This seal keeps spray liquid in a drone's tank when it tilts in flight. It sits inside the screw cap and is pressed on the filler neck by hand force alone.

- Seat in the cap: flat, 95.1 mm across and 2 mm deep; the seal must hold itself there.
- Neck rim: flat from 85 to 95 mm.
- A strainer's flange, 84 mm outside, lies 0.2 mm below that rim and should not rattle. The strainer is open inside 76 mm.
- With the cap hand tight, about 2.1 mm is left between cap and rim.
- The liquid is water with crop chemicals, at almost no pressure.
- Yearly need: 300.

Hand force has to close a ring almost 100 mm across, so the seal must be soft. Closed-cell polyethylene foam gives way easily, soaks up nothing and stands up to the chemicals. Solid rubber of this width would need a much harder turn of the cap.

At 3 mm thick it is squeezed by 0.9 mm, just under a third, which takes up unevenness in the rim. The outside is 95.5 mm, so that its edge grips in the cap's seat.

The inside is 78 mm. The ring therefore laps over the strainer's flange, sinks the last 0.2 mm and holds it down, but leaves the opening free. A steel-rule die cuts it from sheet.

The part in CadQuery (millimetres):

```python
"""Cap gasket."""

import cadquery as cq

NECK_D = 100
FILL_D = 84
CAP_PITCH = 4
CAP_GASKET_T = 3
FILLER_BORE = FILL_D - 4
CAP_CORE = NECK_D - 1.08 * CAP_PITCH
CAP_GASKET = (FILLER_BORE - 2, CAP_CORE - 0.2)


def ring(inner, outer, height):
    return cq.Workplane("XY").circle(outer / 2).circle(inner / 2).extrude(height)


result = ring(*CAP_GASKET, CAP_GASKET_T)
```
